The fixed tube guides a 23 mm cable trunk up through a robot's turning axis and keeps it off the gears. Heights are measured up from the underside of the base's deck.

- Deck: 17 mm thick, with a 52 mm bore and four M4 threads on a 70 mm circle at 45°.
- Reducer screw heads under the deck leave a 79.5 mm circle free.
- A gear with a 54 mm bore runs round the tube at about 1,200 rpm.
- A lip seal for a 52 mm shaft sits in the turning head, from 115 to 123 mm; its lip touches at about 117 mm. It comes down over the tube's top and turns at up to 38 rpm.
- A plastic bell mouth enters from below: spigot 53.8 mm, 3.5 mm long; rim 59 mm.
- Grease outside, cables inside.
- 3,000 a year.

The seal and the gear fix the outside at 52 mm, so the gear clears it by 1 mm a side. A 47 mm bore leaves a 2.5 mm wall and ample room for a 23 mm trunk.

I turn it in one piece from thick-walled C45 tube, which gives the seal a ground steel track. It is then blackened. The tube rises 123 mm. A 30° lead-in takes up the top 3 mm, so the lip slides on without damage and still runs on the full diameter at 117 mm.

The flange is 78 mm across, just inside the ring of screw heads. It is 7 mm thick because the bell mouth's recess, 54 mm wide and 4 mm deep, is wider than the tube; 3 mm of metal remains between that recess and the deck. Four 4.5 mm holes take the screws.

CAD program (CadQuery, mm):

```python
"""Cable tube, upright. z = 0 is the underside of its flange; the deck's underside, from which the brief measures, lies at z = 7."""

import math
import cadquery as cq

PLAY = 0.04  # comes off spigots and shafts
CLEARANCE = {3: 3.4, 4: 4.5, 5: 5.5, 6: 6.6, 8: 9, 10: 11, 16: 18}

TUBE_D, TUBE_BORE, TUBE_L, TUBE_CIRCLE, TUBE_FLANGE_T = 52, 47, 123, 70, 7
BELL_SEAT = 54
BELL_DEPTH = 4
FLANGE_D = 78
EDGE = 0.3  # chamfer on each free edge
RAMP = 1.75  # radial depth of the lead-in at the top, 30 degrees to the axis

flange_r = FLANGE_D / 2
tube_r = (TUBE_D - PLAY) / 2
seat_r = BELL_SEAT / 2
bore_r = TUBE_BORE / 2
top = TUBE_FLANGE_T + TUBE_L

# Corners (radius, z), up the outside and back down the bore
profile = [
    (flange_r - EDGE, 0),
    (flange_r, EDGE),
    (flange_r, TUBE_FLANGE_T - EDGE),
    (flange_r - EDGE, TUBE_FLANGE_T),
    (tube_r, TUBE_FLANGE_T),
    (tube_r, top - RAMP / math.tan(math.radians(30))),
    (tube_r - RAMP, top),
    (bore_r + EDGE, top),
    (bore_r, top - EDGE),
    (bore_r, BELL_DEPTH + EDGE),
    (bore_r + EDGE, BELL_DEPTH),
    (seat_r, BELL_DEPTH),
    (seat_r, EDGE),
    (seat_r + EDGE, 0),
]
tube = cq.Workplane("XZ").polyline(profile).close().revolve(360, (0, 0, 0), (0, 1, 0))

# screw holes
screw_holes = (
    cq.Workplane("XY", origin=(0, 0, -1))
    .polarArray(TUBE_CIRCLE / 2, 45, 360, 4)
    .circle(CLEARANCE[4] / 2)
    .extrude(TUBE_FLANGE_T + 2)
)

result = tube.cut(screw_holes)
```
